Body of a solder-wire feeder. Datum: on the wire's line, level with the wheels; y up, z forward from the motor's face.

- Wire: 0.5 to 1.2 mm, straight down at x 0, z 18.
- Motor behind, at x 8.5: 22 pilot, M3 on a 31 square. Gears turn in front from z 11.5.
- Idle wheel at x −8.5 on a lever 6 thick. The lever swings 2.5° on a 4 mm pin at (−16, 28), and its tail hangs out below.
- A spring 4 × 13 pushes the lever at y −34; a set screw opposes it at y −36, both at z 4. Both adjust from outside.
- Sprung outlet: 6 mm stem, guided from y −40 to −28.
- Wire guides above the wheels, 4.15 across, with a run-out switch between them; a jam switch near the outlet. Both take M2.
- A plate behind, from y 23 up, carries the block by M3 at (±24, 37).
- Forces: spring up to 25 N.
- 600 yearly.

Wheels, wire guides and outlet must line up to tenths of a millimetre, so one piece holds them all. It is milled from 6061-T6 plate and anodised.

The body is 11 mm thick, and a recess 1 mm deep leaves 1.5 mm of air behind the gears. From the front three bosses rise to z 24 round the wire's line: two for guides above the wheels and one, 12 mm long, for the outlet's stem.

The lever lies in a pocket 6.6 mm deep in the back, so it has 0.6 mm of play in all. The 4.4 mm left in front is the pin's front bearing; the plate behind is the other. Pocket corners have a 2.1 mm radius.

An M5 thread from the left backs the spring. From the right, a clearance hole 19 mm deep leads to 18 mm of M3 thread, long enough for a setting screw and a locking screw behind it. One turn moves the wheel 0.5 × 28/64 = 0.22 mm.

The model, in CadQuery:

```python
"""Feed block. The wire runs down its front through three bosses, and holds the run-out switch's lever aside between the upper two.
The feed lever lies in a pocket in its back, where its spring holds it against a screw that sets the gap between the wheels, 0.22 a turn."""

import cadquery as cq


def grid(first, second):
    return [(a, b) for a in first for b in second]


def both(size, about=0):
    return (about - size, about + size)


PITCH = {2: 0.4, 3: 0.5, 4: 0.7, 5: 0.8, 6: 1, 8: 1.25}
CORE = {2: 1.6, 3: 2.5, 4: 3.3, 5: 4.2, 6: 5, 8: 6.8}
CLEAR = {2: 2.4, 3: 3.4, 4: 4.5, 5: 5.5, 6: 6.6, 8: 9}
SPOTFACE = {3: 6, 4: 8, 6: 11, 8: 14}
LEAD_IN = 0.4
DOWEL = 4
MILLED_R = 3.2  # inside corners
FEED_W, FEED_LOW, FEED_HIGH, FEED_T, FEED_EAR = 58, -42, 43, 11, (-9, 13, 68)
WHEEL_X = 8.5
WIRE_Z = 18
BOSS_TOP = 24
FEED_SEAT = FEED_T - 3
INLET_Y, INLET_D, BOSS_W, LEADER_ENDS, OUTLET_ENDS = 23, 12, 12, (59, 66), (-40, -28)
FEED_PILOT = 22
FEED_HOLES, FEED_PLATE_SCREWS = grid(both(15.5, WHEEL_X), both(15.5)), [(x, 37) for x in (-24, 24)]
WHEEL_RECESS, FEED_SPARES = (38, 20, 1), [*grid(both(6.5), [33]), (14, 30)]
MICRO_HOLES = [(2, y) for y in both(4.75)]
MICRO_AT = ((6.4, 47, 0), (17.7, -24, -90))  # run-out and jam: x, y and turn
LEVER_PIVOT = (-16, 28)
LEVER_T = 6
LEVER_W = 8
LEVER_PLAY = 0.3
PIVOT_PLAY = 0.03
NIP_SCREW_Y = -36
NIP_THREAD = 18
LEVER_LINE = [LEVER_PIVOT, (-16, -21), (-12, -27), (-12, -44), (-8, -57)]
LEVER_SPRING_Y = -34
SPRING_Z = 4
AXLE_COLLAR = 7
BUSH_D = 4.15
NOZZLE_D = 6
LEVER_Z = (LEVER_PLAY, LEVER_PLAY + LEVER_T)


def tapped(places, m, depth):
    """Blind threads, with the core drilled two pitches deeper."""
    return places.cboreHole(CORE[m], m, depth, depth + 2 * PITCH[m])


def panel(x, y, height):
    """A block between the limits x and y."""
    return (
        cq.Workplane("XY", origin=(sum(x) / 2, sum(y) / 2, 0))
        .rect(x[1] - x[0], y[1] - y[0])
        .extrude(height)
    )


MICRO_PLACES = [cq.Location((x, y, 0), (0, 0, 1), turn) for x, y, turn in MICRO_AT]
MICRO_SCREWS = [(place * cq.Location((*hole, 0))).toTuple()[0][:2] for place in MICRO_PLACES for hole in MICRO_HOLES]
LEVER_STOP = LEVER_LINE[2][0] + LEVER_W / 2
POCKET_TOP, POCKET_WALL = LEVER_Z[1] + LEVER_PLAY, LEVER_STOP + 0.3

# plate and ear
body = (
    panel(both(FEED_W / 2), (FEED_LOW, FEED_HIGH), FEED_T)
    .union(panel(FEED_EAR[:2], (0, FEED_EAR[2]), FEED_T))
    .edges("|Z")
    .filter(lambda e: abs(e.Center().x) < FEED_W / 2 - 1 and e.Center().y < FEED_HIGH + 1)
    .fillet(MILLED_R)
)

# bosses
body = body.union(cq.Workplane("XY").moveTo(0, INLET_Y).circle(INLET_D / 2).extrude(BOSS_TOP))
for ends in (LEADER_ENDS, OUTLET_ENDS):
    body = body.union(panel(both(BOSS_W / 2), ends, BOSS_TOP).edges("|Z").fillet(1))

# lever pocket
pocket = (
    cq.Workplane("XY")
    .polyline([(-22.5, 33.5), (-11, 33.5), (-11, 6), (-3.5, 6), (-3.5, -6), (-11, -6), (-11, -19), (POCKET_WALL, -23), (POCKET_WALL, -50), (-19.5, -50), (-19.5, -29), (-22.5, -25)])
    .close()
    .extrude(POCKET_TOP)
    .edges("|Z")
    .fillet(2.1)
)
body = body.cut(pocket)

# wheel recess, pilot and axles
front = cq.Workplane("XY", origin=(0, 0, FEED_T))
body = (
    body.copyWorkplane(front)
    .slot2D(*WHEEL_RECESS[:2])
    .cutBlind(-WHEEL_RECESS[2])
    .copyWorkplane(cq.Workplane("XY"))
    .moveTo(WHEEL_X, 0)
    .circle((FEED_PILOT + 0.1) / 2)
    .cutBlind(2.5)
    .copyWorkplane(front)
    .moveTo(WHEEL_X, 0)
    .hole(7, FEED_T)
    .moveTo(-WHEEL_X - 0.5, 0)
    .hole(AXLE_COLLAR + 2, FEED_T)
)

# screws in the front
body = (
    body.copyWorkplane(front)
    .pushPoints(FEED_HOLES + FEED_PLATE_SCREWS)
    .cboreHole(CLEAR[3], SPOTFACE[3], FEED_T - FEED_SEAT, FEED_T)
)
body = tapped(body.copyWorkplane(front).pushPoints(MICRO_SCREWS), 2, 7)
body = tapped(body.copyWorkplane(front).pushPoints(FEED_SPARES), 3, 5)

# reamed hole for the lever's pivot
pivot_r = (DOWEL + PIVOT_PLAY) / 2
pivot = (
    cq.Workplane("XZ", origin=(*LEVER_PIVOT, 0))
    .polyline([(0, POCKET_TOP), (pivot_r + LEAD_IN, POCKET_TOP), (pivot_r, POCKET_TOP + LEAD_IN), (pivot_r, FEED_T), (0, FEED_T)])
    .close()
    .revolve(360, (0, 0, 0), (0, 1, 0))
)
body = body.cut(pivot)

# wire way
body = (
    body.copyWorkplane(cq.Workplane("XZ", origin=(0, LEADER_ENDS[1], 0)))
    .moveTo(0, WIRE_Z)
    .circle((BUSH_D + 0.05) / 2)
    .cutBlind(LEADER_ENDS[1])
    .copyWorkplane(cq.Workplane("XY", origin=(0, 0, BOSS_TOP)))
    .moveTo(0, INLET_Y)
    .hole(3, BOSS_TOP - WIRE_Z)
    .copyWorkplane(cq.Workplane("XZ", origin=(0, OUTLET_ENDS[1], 0)))
    .moveTo(0, WIRE_Z)
    .circle((NOZZLE_D + 0.1) / 2)
    .cutBlind(OUTLET_ENDS[1] - OUTLET_ENDS[0])
)

# spring screw and nip screw
body = (
    body.copyWorkplane(cq.Workplane("YZ", origin=(-FEED_W / 2, 0, 0)))
    .moveTo(LEVER_SPRING_Y, SPRING_Z)
    .circle(5 / 2)
    .cutBlind(10)
    .copyWorkplane(cq.Workplane("YZ", origin=(FEED_W / 2, 0, 0)))
    .moveTo(NIP_SCREW_Y, SPRING_Z)
    .cboreHole(3, CLEAR[3], FEED_W / 2 - LEVER_STOP - NIP_THREAD, FEED_W / 2 - LEVER_STOP)
)

result = body
```
